At the tip of a crane arm a 5 mm wire rope turns down over a sheave. When the operator pulls the hook sideways, the rope must not climb out of the sheave's groove. Your part is the eye that guides it just below.

It sits in a 14 mm hole in a horizontal steel plate 6 mm thick, whose top face is 44 mm under the sheave's axis. The hole is centred on the falling rope. Above the plate, keep within 5 mm of its face, as the sheave's rim is close; below it there is 100 mm free.

The operator's side pull is up to 40 N, with the rope running at up to 37 m/min. The rope must not be worn by the eye, and a fitter must be able to change the eye without cutting or welding. Damp, oily air. One per crane, 100 cranes a year.

The eye is the piece that should wear, so it is acetal: it slides on steel wire without grease and takes up little water. At 100 a year it is turned from rod.

The bore is 8 mm, 1.5 mm clear all round the 5 mm rope, so a plumb rope touches nothing. Both mouths have a 1 mm chamfer; a leaning rope bears on the lower one alone. The body is 13.9 mm across for the 14 mm hole and reaches 22 mm down from its collar. That puts the edge where the rope rubs 65 mm under the sheave's axis, so the 1.5 mm of play lets the rope lean only about 1.3 degrees at the groove.

A collar 2 mm high and 17.9 mm across rests on the plate. Below the plate, a groove 12 mm in diameter and 1.5 mm wide takes a snap-on retaining clip, starting 0.2 mm under the face. A worn eye comes out upward once the clip, the rope and the sheave are off. The wall left at the groove is 2 mm.

The part in build123d (millimetres):

```python
"""Rope eye. Keeps the fall in the sheave's groove; down from its collar."""

from build123d import *

CHEEK_T = 6
EYE_D = 14
EYE_BORE = 8
EYE_LONG = 22
EYE_CLIP = (12, 23, 1.3)  # DIN 6799


def outline(points, plane=Plane.XY):
    """A sketch through (u, v) or (u, v, corner radius); a negative radius is a chamfer."""
    with BuildSketch() as flat:
        Polygon(*[p[:2] for p in points], align=None)
        for u, v, size in (p for p in points if len(p) > 2):
            corner = flat.vertices().sort_by_distance((u, v, 0))[0]
            fillet(corner, size) if size > 0 else chamfer(corner, -size)
    face = flat.sketch.face()
    return plane * (face if face.normal_at().Z > 0 else -face)


def lathed(*points):
    """The half section of a round piece about z: (radius, z) or (radius, z, edge)."""
    return outline(points, Plane.XZ)


bore, r, groove, under = EYE_BORE / 2, EYE_D / 2 - 0.05, EYE_CLIP[0] / 2, -CHEEK_T - 0.2
with BuildPart() as eye:
    revolve(lathed((bore, -EYE_LONG, -1), (r, -EYE_LONG, -1), (r, under - 1.5), (groove, under - 1.5), (groove, under), (r, under),
                   (r, 0), (r + 2, 0), (r + 2, 2), (bore, 2, -1)), Axis.Z)

result = eye.part
```
